This piece turns the line of a 5 kg robot arm through a right angle, from the elbow joint into the forearm. Datum: the joint's axis z crosses the forearm's axis x.

- Joint side: a face at z = 46.5, looking along +z, with ten M4 threads on a 98 mm circle, every 30° except at 0° and 180° from +x. Round it a recess of 110 mm, 6 deep, in a rim of 115. A radial M3 set screw at 0° enters 3.5 mm above the face. It lies sunk, because a seam ring with a 115.4 mm bore slides back over the rim, as far as z = 45, while the joint is screwed together.
- Forearm side: a tube 76 mm outside with a 69 mm bore, 25 deep, starts at x = 73. It is bonded on and crossed by three 3 mm dowels at x = 85, at 75°, 180° and 285° from -z.
- Before the tube, a rubber band needs a seat 72 mm across and 8 wide.
- Four wires, 2.7 mm as a bundle, pass inside and twist.
- Peak torque about z: 204 N m.
- 500 a year; metal dies pay only from 1,000.

A hollow bend between two round ends is a casting's job. Five hundred a year do not pay for a metal die, so it is sand cast in A356 over a core, heat treated, then milled at both ends.

Round sections sweep through the quarter turn and shrink from 115 to 76 mm, so both neighbours run on flush. The wall is 6 mm at the joint and thickens toward the forearm, where it meets the spigot's 58 mm bore. The core leaves through both ends, by an 82 mm mouth and that bore, and the wires get a wide way. The mouth's inner edge at z = 32.5 and the bore's edge at x = 97 have a 1 mm radius, because the twisting wires would chafe on sharp ones. The core forms the first, and the second is milled with the spigot's end.

The joint face is a 14 mm flange, because the M4 threads are 9.5 deep and their drilled holes about 11.5.

The spigot is 68.88 mm across and 24 long, which leaves 0.06 mm of glue all round. At its root 204 N m gives 204,000 / 15,950 = 13 MPa, so casting and stiffness set the walls, not strength. The dowel holes are reamed in a jig, since they set the next joint's angle.

CAD program (CadQuery, mm):

```python
"""Elbow."""

import math
import cadquery as cq

ELBOW_OFFSET = 121.5  # upper arm to forearm, back toward J1
GLUE = 0.06  # off a bonded seat
LEAD_IN = 0.5
BREAK = 0.3
DRILL_POINT = 140
PITCH = 0.7  # of the M4 coupling threads

COUPLING_ANGLES = (30, 60, 90, 120, 150, 210, 240, 270, 300, 330)  # from the locating screw
LOCATING_THREAD = 3
LOCATING_DROP = 2.5
LIP_LAND = 2

# the large module, at the elbow
LARGE_NECK = 115
LARGE_EDGE, LARGE_SEAM = -60, 9
LARGE_SPIGOT, LARGE_RECESS, COUPLING_CIRCLE, THREAD, COUPLING_SCREW = 110, 6, 98, 4, 16

# the small module, whose neck gives the forearm's diameter
SMALL_NECK, SMALL_SEAM, SMALL_SPIGOT = 76, 8, 72

LINK_PIN = 3
LINK_PIN_ANGLES = (75, 180, 285)
FORE_TUBE = SMALL_NECK
FORE_SEAT = 69
FORE_SPIGOT = 24
FORE_PIN_Z = 12
ELBOW_SEAT = ELBOW_OFFSET + LARGE_EDGE - LARGE_SEAM - LARGE_RECESS
ELBOW_END, ELBOW_FULLNESS = 65, 2.25  # 2 would make its back an ellipse
ELBOW_WALL, ELBOW_FLANGE, ELBOW_MOUTH, SPIGOT_BORE = 6, 14, 82, 58
WIRE_ROUND = 1  # on the two edges where the twisting wires could chafe
FORE_START = ELBOW_END + SMALL_SEAM


def elbow_bend(wall=0):
    """Round sections that turn through a quarter circle, and shrink from the elbow module's neck to the forearm."""
    sections = []
    for angle in (0, 30, 60, 90):
        cos, sin = (v ** (2 / ELBOW_FULLNESS) for v in (math.cos(math.radians(angle)), math.sin(math.radians(angle))))
        inner = cq.Vector(ELBOW_END - (ELBOW_END - LARGE_NECK / 2) * cos, 0, ELBOW_SEAT - (ELBOW_SEAT - FORE_TUBE / 2) * sin)
        outer = cq.Vector(ELBOW_END - (ELBOW_END + LARGE_NECK / 2) * cos, 0, ELBOW_SEAT - (ELBOW_SEAT + FORE_TUBE / 2) * sin)
        across = inner - outer
        thick = wall and wall + ((FORE_TUBE - SPIGOT_BORE) / 2 - wall) * (angle / 90) ** 3
        plane = cq.Plane(origin=(inner + outer) * 0.5, xDir=across, normal=across.cross(cq.Vector(0, 1, 0)))
        sections.append(cq.Workplane(plane).circle(across.Length / 2 - thick).val())
    return cq.Workplane(obj=cq.Solid.makeLoft(sections))


seat = FORE_SEAT - 2 * GLUE
neck = cq.Workplane("XY", origin=(0, 0, ELBOW_SEAT)).circle(LARGE_NECK / 2).extrude(LARGE_RECESS)
spigot = (
    cq.Workplane("YZ", origin=(FORE_START, 0, 0))
    .circle(seat / 2)
    .extrude(FORE_SPIGOT)
    .faces(">X").edges().chamfer(LEAD_IN)
    .union(cq.Workplane("YZ", origin=(ELBOW_END, 0, 0)).circle(SMALL_SPIGOT / 2).extrude(SMALL_SEAM))
)

# The room for the wires: the bend up to the flange, the mouth and the spigot's bore.
ceiling = ELBOW_SEAT - ELBOW_FLANGE
above = cq.Workplane("XY", origin=(0, 0, ceiling)).box(300, 300, 100, centered=(True, True, False))
mouth = (
    cq.Workplane("XY", origin=(0, 0, ceiling - 1))
    .circle(ELBOW_MOUTH / 2)
    .extrude(ELBOW_FLANGE + 1 + LARGE_RECESS)
)
bore = (
    cq.Workplane("YZ", origin=(ELBOW_END, 0, 0))
    .circle(SPIGOT_BORE / 2)
    .extrude(SMALL_SEAM + FORE_SPIGOT)
)

part = (
    elbow_bend()
    .union(neck)
    .union(spigot)
    .cut(elbow_bend(ELBOW_WALL).cut(above))
    .cut(mouth)
    .cut(bore)
)

# The fixed side of a coupling: recess, ten threads and the locating screw's hole.
recess = (
    cq.Workplane("XZ", origin=(0, 0, ELBOW_SEAT))
    .polyline([
        (0, 0),
        (LARGE_SPIGOT / 2, 0),
        (LARGE_SPIGOT / 2, LARGE_RECESS - BREAK),
        (LARGE_SPIGOT / 2 + BREAK, LARGE_RECESS),
        (0, LARGE_RECESS),
    ])
    .close()
    .revolve(360, (0, 0, 0), (0, 1, 0))
)
part = part.cut(recess)

depth = COUPLING_SCREW - (LARGE_RECESS + LIP_LAND) + 1.5
core, reach = THREAD - PITCH, depth + 2 * PITCH
tap = (
    cq.Workplane("XZ", origin=(COUPLING_CIRCLE / 2, 0, ELBOW_SEAT))
    .polyline([
        (0, 0),
        (THREAD / 2, 0),
        (THREAD / 2, -depth),
        (core / 2, -depth),
        (core / 2, -reach),
        (0, -reach - core / 2 / math.tan(math.radians(DRILL_POINT / 2))),
    ])
    .close()
    .revolve(360, (0, 0, 0), (0, 1, 0))
)
for angle in COUPLING_ANGLES:
    part = part.cut(tap.rotate((0, 0, 0), (0, 0, 1), angle))

# for a sunk set screw, over which the wide seam ring slides
locating_hole = (
    cq.Workplane("YZ", origin=(LARGE_NECK / 2, 0, ELBOW_SEAT + LARGE_RECESS - LOCATING_DROP))
    .circle((LOCATING_THREAD + 0.1) / 2)
    .extrude(-((LARGE_NECK - LARGE_SPIGOT) / 2 + LEAD_IN))
)
part = part.cut(locating_hole)

# reamed for the dowels of the link's end
pin_hole = (
    cq.Workplane("XY", origin=(FORE_START + FORE_PIN_Z, 0, -FORE_SEAT / 2))
    .circle(LINK_PIN / 2)
    .extrude((FORE_SEAT - SPIGOT_BORE) / 2 + LEAD_IN)
)
for angle in LINK_PIN_ANGLES:
    part = part.cut(pin_hole.rotate((0, 0, 0), (1, 0, 0), angle))


def at_ceiling(edge):
    return abs(edge.startPoint().z - ceiling) < 0.01 and abs(edge.endPoint().z - ceiling) < 0.01


# the mouth's inner edge
part = part.edges("%CIRCLE").filter(at_ceiling).fillet(WIRE_ROUND)
# the bore's edge at the spigot's end
part = part.faces(">X").edges(cq.selectors.RadiusNthSelector(0)).fillet(WIRE_ROUND)
# the corner between the bend's wall and the flange
part = part.edges("not %CIRCLE").filter(at_ceiling).fillet(3)

result = part
```
